Between the piston and the wedge of a pneumatic gripper, a rod carries 2,185 N down and 2,047 N up, and some side load when one finger touches first. Its datum is the wedge's top face: below lie a 13 mm pilot bore 6 mm deep and a 1/2-28 thread down to 17 mm; above, it slides 18 mm through a bronze bush of 16 mm bore and a 16 x 2 mm O-ring, and ends at 30.5 mm in a piston socket 14.5 mm wide and 2.5 mm deep, where an M8 screw enters by 8.5 mm. A fixed 8 mm pin comes up from below on the same axis, its tip 11.7 mm above the datum at the lowest position. 400 a year are fitted, each tightened into its wedge with a spanner.

The seal and the bush need a hard, smooth journal, and the hollow foot needs strength. So the rod is turned from 42CrMo4, hardened through to 44 HRC and ground, at 15.94 mm for 0.03 to 0.05 mm of play in the bush once that is pressed in.

The pin's bore is 8.1 mm, loose enough that the bush alone centres the rod until a side load tilts it. It ends 0.5 mm beyond the pin's tip. About 1.8 mm of steel parts it from the M8 hole above.

The weakest ring is the thread relief, 11.4 mm outside and 8.1 mm inside: 2,047 N / 50.5 mm² = 41 MPa before tightening. The corner under the shoulder has a 0.5 mm radius.

Spanner flats, 12 mm across, lie only on the top spigot, and a 30° cone follows it, so the O-ring meets no edge when the rod is pushed through.

The part in OpenSCAD (millimetres):

```openscad
// Rod.

$fn = 96;
eps = 0.01;

STROKE = 18;  // of the piston
EDGE = 0.4;  // edge break
LEAD_IN = 0.5;
SEAL_LEAD_ANGLE = 30;  // of the cones that squeeze an O-ring on its way in
SEAL_LEAD = tan(SEAL_LEAD_ANGLE);
DRILL_POINT = 140;
ROOT_R = 0.5;  // inside corners of hardened pieces
M8 = [8, 1.25, 6.8];
UNEF_1_2 = [12.7, 25.4 / 28, 11.8];  // 1/2-28 UNEF
CHANNEL_H = 35;
BUSH_Z = CHANNEL_H + 6.1;
ROD_GLAND_W = 2.5;
FLOOR_Z = BUSH_Z + ROD_GLAND_W + 1;
PIN_D = 8;
BUSH_BORE = 16;
WEDGE_H = CHANNEL_H - STROKE;
PILOT_D = 13;
PISTON_GAP = 0.4;
SOCKET_D = 14.5;
SOCKET_DEPTH = 2.5;
ROD_D = BUSH_BORE - 0.06;
ROD_FOOT = WEDGE_H - 0.5;
ROD_PILOT_L = 3.5;
ROD_TOP = FLOOR_Z + PISTON_GAP + SOCKET_DEPTH - WEDGE_H;
ROD_PILOT_D = PILOT_D - 0.03;
SPIGOT_D = SOCKET_D - 0.03;
SPIGOT_L = SOCKET_DEPTH;
ROD_LEAD = (ROD_D - SPIGOT_D) / 2 / SEAL_LEAD;
RELIEF_D = 11.4;
RELIEF_W = 3;
THREAD_LEAD = 0.7;
ROD_FLATS = 12;  // on the spigot only, so that the seal meets no edge
// the bush centres the rod; the pin bears only under a side load
GUIDE_D = PIN_D + 0.1;
GUIDE_DEPTH = 28.7;
GUIDE_DRILL = 29.5;
GUIDE_CORE = 7.8;
ROD_THREAD = 11;
ROD_DRILL = 13;

// Length of a drill's point.
function point_length(d, point = DRILL_POINT) = d / 2 / tan(point / 2);

// A countersunk, tapped or reamed hole with its drilled end, from z = 0 downward.
module blind_hole(d, depth, core_d, core_depth, sink_d) {
    rotate_extrude()
        polygon([
            [0, eps], [sink_d / 2, eps], [sink_d / 2, 0],
            [d / 2, (d - sink_d) / 2], [d / 2, -depth],
            [core_d / 2, -depth], [core_d / 2, -core_depth],
            [0, -core_depth - point_length(core_d)]
        ]);
}

module tapped_hole(thread, depth, core_depth) {
    blind_hole(thread[0], depth, thread[2], core_depth, thread[0] + LEAD_IN);
}

// From the rod's lower end to its shoulder, as [radius, z].
function rod_foot_outline() =
    let (r = UNEF_1_2[0] / 2, relief = -ROD_PILOT_L - RELIEF_W)
    [
        [r - THREAD_LEAD, -ROD_FOOT],
        [r, -ROD_FOOT + THREAD_LEAD],
        [r, relief],
        [RELIEF_D / 2, relief],
        [RELIEF_D / 2, -ROD_PILOT_L],
        [ROD_PILOT_D / 2 - EDGE, -ROD_PILOT_L],
        [ROD_PILOT_D / 2, -ROD_PILOT_L + EDGE],
        for (a = [180 : -7.5 : 90])
            [ROD_PILOT_D / 2 + ROOT_R + ROOT_R * cos(a), -ROOT_R + ROOT_R * sin(a)],
        [ROD_D / 2, 0]
    ];

// From the seal's lead-in to the rod's upper end, as [radius, z].
function rod_head_outline() = [
    [ROD_D / 2, ROD_TOP - SPIGOT_L - ROD_LEAD],
    [SPIGOT_D / 2, ROD_TOP - SPIGOT_L],
    [SPIGOT_D / 2, ROD_TOP - EDGE],
    [SPIGOT_D / 2 - EDGE, ROD_TOP]
];

module rod() {
    difference() {
        rotate_extrude()
            polygon(concat([[0, -ROD_FOOT]], rod_foot_outline(), rod_head_outline(), [[0, ROD_TOP]]));

        translate([0, 0, ROD_TOP])
            tapped_hole(M8, ROD_THREAD, ROD_DRILL);

        translate([0, 0, -ROD_FOOT])
            mirror([0, 0, 1])
                blind_hole(GUIDE_D, GUIDE_DEPTH, GUIDE_CORE, GUIDE_DRILL, GUIDE_D + 2 * LEAD_IN);

        // Spanner flats, to tighten the rod in the wedge
        for (a = [0, 180])
            rotate([0, 0, a])
                translate([-ROD_D / 2, ROD_FLATS / 2, ROD_TOP - SPIGOT_L])
                    cube([ROD_D, ROD_D, SPIGOT_L + eps]);
    }
}

rod();
```
